- Keeps a gel battery in its place on a mobile robot's flat steel deck.
- Battery: 181 x 77 mm on the floor, 167 mm high, 6.4 kg.
- Two M6 rods stand on the battery's long centre line, 200 mm apart, and pass through the deck. They carry nuts at deck level and a hold-down bar above the battery.
- A column stands along one long side, its face 42 mm from the battery's centre line.
- The battery is lowered in from above for the last few centimetres.
- Load: braking is gentle, but the robot may be laid on its side for transport, and then the full 63 N leans on one edge.
- Five a year.

Between battery and column there are only 42 - 38.5 = 3.5 mm, and the edge that keeps the battery in has to fit there. That decides for thin bent sheet: 1.52 mm 5052-H32, which bends to an inside radius of its own thickness. Radius and sheet together take 3.04 mm, so the lip clears the column by nearly 0.5 mm and the battery by 1.5 mm.

Both long sides get the same lip, 151 mm long, standing about 13.5 mm above the tray's floor. If 63 N leans on its top edge, it bends by 63 x 13.5 = 850 N mm on a section of 58 mm³: 15 MPa.

At each end a tongue 40 mm wide runs out to 220 mm overall, with a 6.6 mm hole for the rod. The rods' nuts clamp the tray to the deck there, so it needs no screws of its own.

The part in CadQuery (millimetres):

```python
"""Battery tray. Two lips keep the battery in its place"""

import cadquery as cq

T15 = 1.52
CLEAR = {3: 3.4, 4: 4.5, 5: 5.5, 6: 6.6, 12: 13.5}
BATTERY = (181, 77, 167)
BATTERY_ROD_X = 100

length, half = BATTERY[0] - 30, BATTERY[1] / 2

# The folded sheet: floor, two bends of inner radius T15, two lips
tray = (
    cq.Workplane("YZ")
    .moveTo(-half, 0)
    .lineTo(half, 0)
    .tangentArcPoint((2 * T15, 2 * T15))
    .vLine(12)
    .hLine(-T15)
    .vLine(-12)
    .tangentArcPoint((-T15, -T15))
    .lineTo(-half, T15)
    .tangentArcPoint((-T15, T15))
    .vLine(12)
    .hLine(-T15)
    .vLine(-12)
    .tangentArcPoint((2 * T15, -2 * T15))
    .close()
    .extrude(length / 2, both=True)
    .edges("|Y and >Z")
    .fillet(4)
)

# The ears that sit on the battery rods
ears = (
    cq.Workplane("XY")
    .box(2 * BATTERY_ROD_X + 20, 40, T15, centered=(True, True, False))
    .edges("|Z")
    .fillet(6)
    .faces(">Z")
    .workplane(origin=(0, 0, T15))
    .pushPoints([(s * BATTERY_ROD_X, 0) for s in (1, -1)])
    .hole(CLEAR[6])
)

result = tray.union(ears)
```
